Please design the small gear on the feed motor of a ball launcher. The motor's 6 mm shaft has a flat 2.5 mm from its axis. The flat starts at a step, which is our datum, and runs to the shaft's end, 13 mm above. A push-on washer, 1.3 mm high, keeps the gear on.

It drives a moulded nylon gear: 44 teeth, module 1, 20° pressure angle, at 33 mm centres, with its teeth between 0.5 and 7 mm above the datum. The motor must turn twice for each turn of that gear.

The torque is 0.3 N m at 83 rpm, and 0.38 N m for up to a second before the electronics cut off. It runs an hour a day, indoors, with silicone grease, and should be quiet. Quantity: 2,000 a year.

Half of 44 is 22 teeth, and (22 + 44) / 2 gives the 33 mm centres. At 0.38 N m the tooth force is 0.38 / 0.011 = 35 N. Over the 6.5 mm of shared face, with a form factor of 0.33, the root sees 35 / (6.5 × 0.33) = 16 MPa. Acetal takes that if the roots are rounded, runs quietly on nylon and moulds with its teeth finished.

Sharp corners at the roots can double the stress to about 32 MPa and start cracks in daily use, so the roots have fillets of 0.3 mm. These end 10.03 mm from the axis, and the nylon teeth touch only from 10.4 mm outward.

The teeth are 7.5 mm wide and so overlap the other gear by 0.5 mm at each end. The D-shaped bore seats on the shaft's step with about 0.03 mm of play at the flat.

A hub 10.6 mm across rises to 11.3 mm. It lengthens the grip on the flat and puts the washer's top at 12.6 mm, just below the shaft's end. A ring-shaped pocket between hub and rim leaves a 2.5 mm web and a rim of about 2 mm under the teeth, so that the gear cools evenly and stays round.

The model, in CadQuery:

```python
"""Pinion."""

import math
import cadquery as cq

MODULE = 1
PINION_TEETH = 22
PINION_H = 11.3
BACKLASH = 0.15
ROOT_FILLET = 0.3
DRAFT = 1  # upright walls lean so that they leave the mould


def polar(radius, angle):
    return radius * math.cos(math.radians(angle)), radius * math.sin(math.radians(angle))


def lean(height, draft=DRAFT):
    """How far a drafted wall leans in over that height."""
    return height * math.tan(math.radians(draft))


def gear_outline(teeth):
    """Involute teeth at 20 degrees, the first on +x."""
    pitch, angle = MODULE * teeth / 2, math.radians(20)
    base, root, tip = pitch * math.cos(angle), pitch - 1.25 * MODULE, pitch + MODULE
    involute = lambda a: math.tan(a) - a
    half = lambda r: math.degrees((math.pi * MODULE / 2 - BACKLASH) / 2 / pitch + involute(angle) - involute(math.acos(min(base / r, 1))))
    start = max(base, root)
    middle = (start + tip) / 2
    outline = cq.Workplane("XY").moveTo(*polar(root, -half(start)))
    for k in range(teeth):
        mid = 360 * k / teeth
        if k > 0:
            outline = outline.lineTo(*polar(root, mid - half(start)))
        if start > root:
            outline = outline.lineTo(*polar(start, mid - half(start)))
        outline = (
            outline.threePointArc(polar(middle, mid - half(middle)), polar(tip, mid - half(tip)))
            .lineTo(*polar(tip, mid + half(tip)))
            .threePointArc(polar(middle, mid + half(middle)), polar(start, mid + half(start)))
        )
        if start > root:
            outline = outline.lineTo(*polar(root, mid + half(start)))
    return outline.close()


def flatted(d, flat, z0, z1, draft=0):
    """A round with one flat on +x, sized at z0: the bore for a D shaft."""
    y = math.sqrt((d / 2) ** 2 - flat**2)
    seat = cq.Plane(origin=(0, 0, z0), xDir=(1, 0, 0), normal=(0, 0, 1 if z1 > z0 else -1))
    return (
        cq.Workplane(seat)
        .moveTo(flat, y)
        .threePointArc((-d / 2, 0), (flat, -y))
        .close()
        .extrude(abs(z1 - z0), taper=draft)
    )


def ring_pocket(r0, r1, z0, z1):
    """Cores a wheel out between hub and rim, from z0 inward to z1."""
    d = lean(abs(z1 - z0), 1.5)
    return (
        cq.Workplane("XZ")
        .polyline([(r0, z0), (r1, z0), (r1 - d, z1), (r0 + d, z1)])
        .close()
        .revolve(360, (0, 0, 0), (0, 1, 0))
        .faces("<Z")
        .edges("%CIRCLE")
        .fillet(0.6)
    )


pinion = (
    gear_outline(PINION_TEETH)
    .extrude(7.5)
    .edges("|Z")
    .filter(lambda e: math.hypot(e.Center().x, e.Center().y) < MODULE * (PINION_TEETH / 2 - 1))
    .fillet(ROOT_FILLET)  # sharp corners would start cracks
)
hub = cq.Workplane("XY", origin=(0, 0, 7)).circle(10.6 / 2).extrude(PINION_H - 7, taper=DRAFT)
pinion = pinion.union(hub).cut(ring_pocket(5.4, 7.8, 7.6, 2.5))

# for the gearmotor's 6 mm D shaft
pinion = pinion.cut(flatted(6.05, 2.53, -1, 7.5)).cut(flatted(6.15, 2.58, PINION_H, 7.5, 0.7))

result = pinion
```
